- Purpose: bring a toy robot's shoe back level with the shin from either side. The ankle turns 10 degrees each way.
- Datum: the ankle axis, at the shin's joint plane.
- Along the axis: a plastic tube about 7.4 mm across. Round it is a half ring of 11.5 mm bore; a wall closes the space 8 mm outward.
- On the shoe: a peg 4.94 mm across, 8.2 mm ahead of the axis, which reaches inward to 1.9 mm from the joint plane.
- On the shin: a wedge-shaped rib, 3.5 mm wide at 12 mm ahead of the axis and 1.8 mm at 16 mm.
- Load: half the body, 1.5 N, stands 17 mm ahead of the ankle with its centre some 135 mm above it. With a stop at 0.16 g, where the robot begins to tip, that makes 58 N mm. The spring must not give below twice this, about 115 N mm.
- Needed: 200,000 a year.

A spring that only pushes one way would need a partner. Here the two legs of one wound spring pinch both the peg and the rib. When the shoe turns, the peg opens one leg and the rib holds the other, so it returns from either side to the same place.

The wire is 1.3 mm, coiled to a mean 9.6 mm. That leaves 8.3 mm inside for the tube and 10.9 mm outside for the ring. Just over two and a half turns take about 4.8 mm of height. The legs are 15.5 mm long and close in by 11.6 degrees each, to touch both the thick peg and the thin rib.

The rate is about 330 N mm per radian. The spring is wound 26 degrees further than it sits, so it starts to give at 330 x 0.45 = 150 N mm. At the stop it holds about 208 N mm. The wire then sees some 1,070 MPa, well within spring steel of this size.

The model, in FreeCAD:

```python
"""Ankle spring."""

import math
import FreeCAD as App
import Part
from FreeCAD import Vector

ANKLE_PEG_R = 8.2
ANKLE_PEG_D = 5
ANKLE_COIL_D = 9.6
ANKLE_WIRE = 1.3
ANKLE_PITCH = 1.35
ANKLE_TURNS = 2
ANKLE_SPRING_Z = 3.6
ANKLE_LEG = 15.5


def sin(degrees):
    return math.sin(math.radians(degrees))


def cos(degrees):
    return math.cos(math.radians(degrees))


def polar(radius, angle, about=(0, 0)):
    return about[0] + radius * cos(angle), about[1] + radius * sin(angle)


ANKLE_LEAN = math.degrees(math.asin((ANKLE_COIL_D - ANKLE_WIRE - ANKLE_PEG_D) / 2 / ANKLE_PEG_R))  # the spring's legs close in toward the toe
ANKLE_START, ANKLE_WRAP = -90 - ANKLE_LEAN, 360 * ANKLE_TURNS + 180 + 2 * ANKLE_LEAN


def ankle_spring_path():
    """The wire's centre line about the ankle: a leg, the coil and the other leg."""
    helix = Part.makeHelix(ANKLE_PITCH, ANKLE_PITCH * ANKLE_WRAP / 360, ANKLE_COIL_D / 2)
    helix.Placement = App.Placement(Vector(0, 0, ANKLE_SPRING_Z), App.Rotation(Vector(0, 0, 1), ANKLE_START))
    coil = helix.Edges[0]
    start, end = coil.valueAt(coil.FirstParameter), coil.valueAt(coil.LastParameter)
    first, last = (Vector(*polar(ANKLE_LEG, 180 + way * ANKLE_LEAN), 0) for way in (-1, 1))
    return [Part.makeLine(start + first, start), coil, Part.makeLine(end, end + last)]


path = ankle_spring_path()
leg = path[0]
profile = Part.Wire(Part.makeCircle(ANKLE_WIRE / 2, leg.valueAt(leg.FirstParameter), leg.tangentAt(leg.FirstParameter)))
spring = Part.Wire(path).makePipeShell([profile], True, False)

result = spring
Part.show(result)
```
